On the track drive of a small snow robot, a wheel hub must be clamped axially to the inner ring of the outer 6004 bearing, through a part that also keeps meltwater out. It sits on a 20 mm k5 shaft and fills the 11 mm between bearing and hub; a 25 × 35 × 7 lip seal, already in its housing, runs on it from 1.5 to 8.5 mm outside the bearing. An M8 end screw clamps the stack with about 8 kN, the shaft turns at 50 rpm in salty slush, the part goes in from outside through the seal, and 200 are needed a year.

Clamping and sealing both fall on one short sleeve, so it must be stiff, square and rustproof. A rusted land would wear out the seal's lip, hence stainless steel.

I turn bore and land in one chucking, so that they run true to each other. Still in that chucking, I polish the land to Ra 0.2 to 0.8 µm with fine emery cloth that isn't fed along it, because the spiral left by turning would wear the lip and could lead water under it. Then I part the sleeve off and face it to 11 mm. The land is 25 mm, as the seal asks. The bore is 20.05 mm, which slides over the k5 journal by hand.

The inner end has a slim taper, 0.5 mm deep over 1.5 mm of length. It opens the lip as the sleeve is pushed in, and ends just where the seal begins. The taper also makes that end face the smallest section: about 117 mm², so 8 kN gives 68 MPa, which this steel carries easily. The outer end, against the hub, has only a 0.2 mm broken edge.

CAD program (FreeCAD, mm):

```python
"""Drive spacer. The end screw clamps the hub through it to the outboard bearing; it is the land of the housing's lip seal"""

import FreeCAD as App
import Part
from FreeCAD import Vector

PLATE = 2
TUB_X = 126
TRACK_X = 186
WHEEL_W = 40
WHEEL_WEB = 8
SLEEVE_D = 25
HUB_FACE_X = TRACK_X + WHEEL_W / 2 - WHEEL_WEB
SHAFT_D = 20
HOUSING_X = TUB_X - PLATE - 10
BEARINGS_END = 37


def turn(profile):
    """Revolves (radius, z) about the z axis."""
    points = [Vector(radius, 0, z) for radius, z in profile]
    face = Part.Face(Part.makePolygon(points + points[:1]))
    return face.revolve(Vector(0, 0, 0), Vector(0, 0, 1), 360)


DRIVE_HUB_L = 36

r, bore, length = SLEEVE_D / 2, SHAFT_D / 2 + 0.025, HUB_FACE_X - DRIVE_HUB_L - HOUSING_X - BEARINGS_END

result = turn([(bore + 0.3, 0), (r - 0.5, 0), (r, 1.5), (r, length - 0.2), (r - 0.2, length), (bore + 0.2, length), (bore, length - 0.2), (bore, 0.3)])
Part.show(result)
```
